Job: a plate that lies on a plane's 50 mm wide blade and curls the shaving before the wood splits. It must touch the blade across the full width, with no gap for chips, nominally 1.5 mm behind the cutting edge.

Datum: cutting edge and the blade's upper face, distances up the blade.
- 10 mm: a clamp's straight lip presses across the width with up to 910 N, at 3.8 mm above the blade.
- 61 mm: a fixed 6 mm screw with a 10.4 mm head, which the plate is dropped over.
- 82 mm: an M8 × 0.75 screw from below joins plate and blade.
- 102 mm: a feed tip, 3.85 mm long up the blade and 4.5 mm wide, drives the plate and must have little play.
- 119 mm: a thumbscrew's 4 mm tip presses with up to 800 N.

Plate and blade move 3 mm each way past all of these except the joining screw and the feed tip, and swing sideways up to 2 mm at the tip. 20,000 a year.

A flat plate would touch the blade anywhere but at its front, so I arch the nose. It leaves the blade about 22 mm from the edge, rises 1.8 mm and comes down to a line 1.5 mm behind the edge. With 2 mm plate its top is at the 3.8 mm the clamp's lip needs. The arch has a flat land 6.5 mm long, so the lip stays on it through the 6 mm of feed.

A nose bent down 23 degrees, with its edge level with the flat, only touches the blade, without preload: half a degree too much bend at the arch's root leaves a gap of nearly 0.2 mm until the clamp closes it. So I bend the nose 3 degrees further, to 26; its free edge stands 0.3 mm below the flat, and the joining screw makes it press. With that same half degree of error the edge is still 0.1 mm below the flat.

Under 910 N the arch bends like a beam about 20 mm long: roughly 135 MPa over a section 50 × 2 mm. C45 strip bears that unhardened. The further bend holds the flat off the blade at first, so the beam may reach to the joining screw, 80 mm long: about 210 MPa at most, still below the strip's yield of about 340 MPa. The front is ground at 45 degrees to turn the shaving.

The opening for the fixed screw is 12 × 18 mm, which passes its head and the feed. The feed window is 4 mm long for little play, and 12 mm wide for the sideways swing. The plate runs to about 126 mm, so the thumbscrew's tip still lands on it at full feed.

One thickness and plain bends suit a progressive die; tapping and grinding follow.

The part in CadQuery (millimetres):

```python
"""Chipbreaker."""

from math import cos, radians, sin
import cadquery as cq

M8 = 8
IRON_W = 50
BREAKER_T = 2
BREAKER_TOP = [(IRON_W / 2, 92, 20), (17, 121, 6), (0, 128.5, 30)]
SETBACK, LIP_BEVEL = 1.5, 45  # the feed serves any setback from 0.3 to 3
ARCH_RISE, ARCH_ROOT_R, ARCH_R = 1.8, 4, 5  # with an ARCH_R of 6 the land would start too far back for the cap's lip
ARCH_LAND = 6.5  # the arch's flat top stays under the cap's lip through the whole feed
ARCH_UP = 15
ARCH_DOWN = 26
ARCH_PRESS = 0.3  # the free edge stands this far below the flat, so that the nose presses
CLEAR_W, CLEAR_L, WINDOW_W, WINDOW_L = 12, 18, 12, 4  # openings for pivot screw and yoke
BREAKER_SCREW_V = 82
PIVOT_V = 61
YOKE_V = 102


def both_sides(half):
    return half + [(-a, b, radius) for a, b, radius in reversed(half) if a]


def arch():
    """The chipbreaker's underside: v of the arch's root, and of the back and front ends of its land."""
    up, down, root = radians(ARCH_UP), radians(ARCH_DOWN), ARCH_ROOT_R + BREAKER_T
    back = (ARCH_RISE - (root + ARCH_R) * (1 - cos(up))) / sin(up)
    front = (ARCH_RISE + ARCH_PRESS - ARCH_R * (1 - cos(down))) / sin(down)
    land_front = SETBACK + front * cos(down) + ARCH_R * sin(down)
    land_back = land_front + ARCH_LAND
    return land_back + (ARCH_R + root) * sin(up) + back * cos(up), land_back, land_front


root, land_back, land_front = arch()


def arch_side(lift):
    """Start, middle and end of the root, shoulder and nose arcs, then the tip, at a height above the underside."""
    up, down = radians(ARCH_UP), radians(ARCH_DOWN)
    root_z, land_z = ARCH_ROOT_R + BREAKER_T, ARCH_RISE - ARCH_R
    bends = [
        (root, root_z, lift - root_z, (0, up / 2, up)),
        (land_back, land_z, ARCH_R + lift, (up, up / 2, 0)),
        (land_front, land_z, ARCH_R + lift, (0, -down / 2, -down)),
    ]
    points = [(v + r * sin(a), z + r * cos(a)) for v, z, r, angles in bends for a in angles]
    return points + [(SETBACK - lift * sin(down), lift * cos(down) - ARCH_PRESS)]


corners = both_sides([(IRON_W / 2, root, 0), *BREAKER_TOP])
breaker = cq.Workplane("XY").polyline([c[:2] for c in corners]).close().extrude(BREAKER_T)
for x, y, radius in corners:
    if radius:
        breaker = breaker.edges(cq.selectors.NearestToPointSelector((x, y, BREAKER_T / 2))).fillet(radius)

openings = (
    cq.Workplane("XY")
    .center(0, PIVOT_V)
    .slot2D(CLEAR_L, CLEAR_W, 90)
    .extrude(BREAKER_T)
    .union(cq.Workplane("XY").center(0, BREAKER_SCREW_V).circle(M8 / 2).extrude(BREAKER_T))
    .union(
        cq.Workplane("XY")
        .center(0, YOKE_V)
        .rect(WINDOW_W, WINDOW_L)
        .extrude(BREAKER_T)
        .edges("|Z")
        .fillet(1)
    )
)
breaker = breaker.cut(openings)

# the arched nose, drawn free, before the joining screw draws it down on the iron
under, over = arch_side(0), arch_side(BREAKER_T)
nose = (
    cq.Workplane("YZ")
    .moveTo(*under[0])
    .threePointArc(under[1], under[2])
    .lineTo(*under[3])
    .threePointArc(under[4], under[5])
    .lineTo(*under[6])
    .threePointArc(under[7], under[8])
    .lineTo(*under[9])
    .lineTo(*over[9])
    .lineTo(*over[8])
    .threePointArc(over[7], over[6])
    .lineTo(*over[5])
    .threePointArc(over[4], over[3])
    .lineTo(*over[2])
    .threePointArc(over[1], over[0])
    .close()
    .extrude(IRON_W / 2, both=True)
)

# ground lip
grind = (
    cq.Workplane("XY")
    .box(2 * IRON_W, 20, 10, centered=(True, True, False))
    .rotate((0, 0, 0), (1, 0, 0), LIP_BEVEL)
    .translate((0, SETBACK, -ARCH_PRESS))
)

result = breaker.union(nose.cut(grind))
```
